On the right side of a robot's shoulder, a bundle of wires turns from the body into the arm. This part covers it and the joint's bearing.

Datum: the joint's level axis and the cheek's machined face; x forward, z up, depth outward from the face.

- Four M4 threads in the face at (x, z) = (54.1, 14.5), (-23.7, 50.8), (3, -93) and (-92, -83) mm.
- A round bearing boss of 96 mm diameter, on the axis, stands 2 mm out of the face.
- The wires and their clip need 15 mm of depth.
- Gasket: 0.8 mm when tightened.
- The outside continues the painted shoulder: about 66 mm radius round the axis at the top, wider and rounded below.
- Depth available: 40 mm.
- People work beside it: no sharp edges, and it takes knocks. IP67.
- 400 a year.

The outside is curved in every direction and has to continue the shoulder's, so the cover is cast: A356 in sand, rim down on one core. Only the rim and the ends of its bosses are milled and the screw holes drilled. Pressed sheet would need a costly tool for 400 a year.

It reaches 24.5 mm out from the cheek. With walls of about 4 mm that leaves 20 mm inside, 5 mm more than the wires and clip need.

The screws pass through solid bosses. The two lower ones are about 17 mm across at the rim. The two upper ones stand on a 56 mm radius, next to the bearing boss of 48 mm radius, and must be slimmer. At 14.7 mm they would clear it by about 0.6 mm as cast; bosses as thick as the lower ones would touch. That is too little for a sand casting, which can stray by 1 mm: when the rim is faced, both are also milled back to a 50 mm radius round the axis, 2 mm deep. This leaves 2 mm of room.

Each screw's head sits in a 10 mm notch, open toward the edge. A key reaches it straight, and coolant drains out. Three screws are M4 x 16, with some 8 mm of metal under their heads.

These three heads lie below the skin. At the lower rear, a head at the same height would stand up to 1.8 mm out of it and could catch a sleeve. That notch is 4 mm deeper and takes an M4 x 12 screw, which reaches as far into the cheek and leaves 4 mm of metal under its head. The head's top is then 9 mm out from the cheek's face, where the skin lies about 4.5 mm outside the screw's axis: 1 mm more than the head's radius of 3.5 mm.

Before painting, the notches' edges are rounded to 1 mm and the rim's outer edge to 0.5 mm, by hand. The model leaves this handwork out, so the drawing states both radii.

The model, in build123d:

```python
"""Shoulder cover.

The origin is the middle of the shoulder's underside: the joint's axis is at x = 50, z = 161, the cheek's face at y = -89, and depth runs toward -y.
"""

import math
from functools import cache
from typing import NamedTuple
from build123d import *

J2_X, J2_Z = 50, 161  # from the middle of the shoulder's underside
COVER_WALL, COVER_BOSS, SLIM_BOSS = 3.5, (16, 19), (14, 17)
GASKET = 0.8
CHEEK_R = 68
FORK_Y = 113.5
COVER_Y = 89
CHEEK_LEAN = 25
SHOULDER_ROWS = [((-84, 0), (84, 0), 84, 2), ((-82, 20), (79, 17), 97, 2.15), ((-74, 47), (71, 38), 108, 2.7), ((-60, 80), (71, 60), 113, 3.8),
                 ((-43, 120), (86, 86), FORK_Y, 5.4), ((-27, 157), (100, 109), FORK_Y, 6.6)]
CHEEK_FULL = 7
PITCH = {3: 0.5, 4: 0.7, 5: 0.8, 6: 1, 8: 1.25, 10: 1.5}
CLEARANCE = {3: 3.4, 4: 4.5, 5: 5.5, 6: 6.6, 8: 9, 10: 11, 12: 13.5}
FINE_CLEARANCE = {3: 3.2}  # ISO 273
COUNTERBORE = {3: 6, 4: 8, 5: 10, 6: 11, 8: 15, 10: 18, 12: 20}
J2 = (J2_X, J2_Z)


def polar(r, angle, about=(0, 0)):
    return about[0] + r * math.cos(math.radians(angle)), about[1] + r * math.sin(math.radians(angle))


class Bolts(NamedTuple):
    """Like screws along an axis: their heads bear at seat, and their threads begin at face."""
    m: int
    length: float
    axis: str
    points: list
    seat: float
    face: float
    standard: str = "ISO4762"
    narrow: float = 0  # a counterbore under the usual size, over a hole of the fine series

    @property
    def clearance(self):
        return (FINE_CLEARANCE if self.narrow else CLEARANCE)[self.m]

    @property
    def counterbore(self):
        return self.narrow or COUNTERBORE[self.m]

    @property
    def way(self):
        return 1 if self.face > self.seat else -1

    @property
    def thread_end(self):
        return self.seat + self.way * (self.length + 2 * PITCH[self.m])

    @property
    def drill_end(self):
        return self.thread_end + self.way * 2 * PITCH[self.m]


class Notches(NamedTuple):
    """The seats of a cover's screws, each open toward the edge at its angle."""
    screws: Bolts
    angles: tuple
    width: float
    top: float


SHOULDER_COVER_SCREWS = Bolts(4, 16, "y", [polar(56, 15, J2), polar(56, 115, J2), (53, 68)], -COVER_Y - 9, -COVER_Y)
REAR_COVER_SCREW = Bolts(4, 12, "y", [(-42, 78)], -COVER_Y - 5, -COVER_Y)  # seated deeper, to keep its head below the skin
SHOULDER_NOTCHES = Notches(SHOULDER_COVER_SCREWS, (15, 115, -20), 10, -FORK_Y)
REAR_NOTCH = Notches(REAR_COVER_SCREW, (160,), 10, -FORK_Y)
BEARING_ROOM = (100, 2)  # diameter, and depth from the rim, to which the upper bosses are milled back
ADD, CUT, KEEP = Mode.ADD, Mode.SUBTRACT, Mode.INTERSECT
FAR = 600


def station(axis, at):
    """The sketch plane across an axis: (y, z) across x, (x, z) across y, (x, y) across z."""
    return {"x": Plane.YZ.offset(at), "y": Plane.XZ.offset(-at), "z": Plane.XY.offset(at)}[axis]


def point(axis, p, at):
    return station(axis, at).from_local_coords(tuple(p))


def along(axis, way=1):
    return point(axis, (0, 0), way)


def facing(axis, p, at, way=1, turn=0):
    """The place of a part whose own z runs along an axis."""
    return Plane(point(axis, p, at), x_dir=point(axis, polar(1, turn), 0), z_dir=along(axis, way)).location


def cones(axis, points, d_a, d_b, a, b, mode=ADD):
    add([Solid.make_cone(d_a / 2, d_b / 2, abs(b - a), Plane(facing(axis, p, a, math.copysign(1, b - a), 7))) for p in points], mode=mode, clean=False)


def block(x, y, z, mode=ADD):
    add(Solid.make_box(*(abs(b - a) for a, b in (x, y, z)), Plane((min(x), min(y), min(z)))), mode=mode, clean=False)


def slab(axis, sketch, a, b, mode=ADD, taper=0):
    face = (station(axis, a) * sketch).face()
    way = along(axis, math.copysign(1, b - a))
    extrude(face if face.normal_at().dot(way) > 0 else -face, amount=abs(b - a), dir=way, taper=taper, mode=mode, clean=False)


def between(axis, a, b):
    block(*((a, b) if k == axis else (-FAR, FAR) for k in "xyz"), KEEP)


def stepped(axis, points, profile):
    """Holes through (diameter, place along the axis)."""
    corners = [(0, profile[0][1]), *profile, (0, profile[-1][1])]
    hole = Solid.revolve(Face(Wire.make_polygon([(d / 2, 0, at) for d, at in corners])), 360, Axis.Z)
    return [facing(axis, p, 0, 1, 7) * hole for p in points]


def cleared(*sets, sunk=0):
    """Clearance holes, with counterbores of that depth."""
    holes = []
    for b in sets:
        d, head = b.clearance, b.counterbore
        mouth = [(head, b.seat - b.way * sunk), (head, b.seat), (d, b.seat)] if sunk else [(d, b.seat - b.way * 0.01)]
        holes += stepped(b.axis, b.points, [*mouth, (d, b.face + b.way * 0.01)])
    add(holes, mode=CUT, clean=False)


def notch_outlines(n):
    outlines = []
    for at, angle in zip(n.screws.points, n.angles):
        with BuildSketch() as outline:
            with Locations(polar(n.width, angle, at)):
                SlotCenterToCenter(2 * n.width, n.width, rotation=angle)
        outlines.append(outline.sketch)
    return outlines


def notched(n):
    for outline in notch_outlines(n):
        slab(n.screws.axis, outline, n.screws.seat, n.top - n.screws.way, CUT)
    cleared(n.screws)


def cheek_section(rear, front, half, full, inset):
    """The front and the rear half of a superellipse across the shoulder."""
    rear, front = point("y", rear, 0), point("y", front, 0)
    middle, out = (rear + front) / 2, (front - rear).normalized()
    depth, halves = (front - rear).length / 2 - inset, []
    for way in (1, -1):
        rays = [polar(1, a) for a in range(-90, 91, 10)]
        spots = [middle + (out * (way * depth * c) + Vector(0, (half - inset) * s, 0)) / (abs(c) ** full + abs(s) ** full) ** (1 / full) for c, s in rays]
        step = out * (way * depth * math.radians(10))
        halves.append(Edge.make_spline(spots, [step, -step], parameters=list(range(len(spots))), scale=False))
    return halves


@cache
def shoulder_skin(inset=0):
    top = (polar(CHEEK_R, 180 - CHEEK_LEAN, J2), polar(CHEEK_R, -CHEEK_LEAN, J2), FORK_Y, CHEEK_FULL)
    front = cheek_section(*top, inset)[0]
    with BuildPart() as skin:
        add(Solid.make_loft([Wire(cheek_section(*row, inset)) for row in (*SHOULDER_ROWS, top)]))
        revolve(Face(Wire([front, Edge.make_line(front @ 1, front @ 0)])), Axis(point("y", J2, 0), (0, -1, 0)), 180, clean=False)
    return skin.part


@cache
def shoulder_cover_room():
    with BuildPart() as room:
        add(shoulder_skin(COVER_WALL + 0.5))
        between("y", -FAR, -COVER_Y + 4)
        cones("y", SHOULDER_COVER_SCREWS.points[:2], *SLIM_BOSS, -COVER_Y + 5, -FORK_Y, CUT)  # beside the J2 bearing
        cones("y", SHOULDER_COVER_SCREWS.points[2:] + REAR_COVER_SCREW.points, *COVER_BOSS, -COVER_Y + 5, -FORK_Y, CUT)
        slab("y", Pos(*J2) * Face(Wire.make_circle(BEARING_ROOM[0] / 2)), -COVER_Y, -COVER_Y - GASKET - BEARING_ROOM[1])
    return room.part


with BuildPart() as part:
    add(shoulder_skin())
    between("y", -FAR, -COVER_Y - GASKET)
    add(shoulder_cover_room(), mode=CUT, clean=False)
    notched(SHOULDER_NOTCHES)
    notched(REAR_NOTCH)  # the edges of the notches and the rim are drawn sharp, and rounded by hand

result = part.part
```
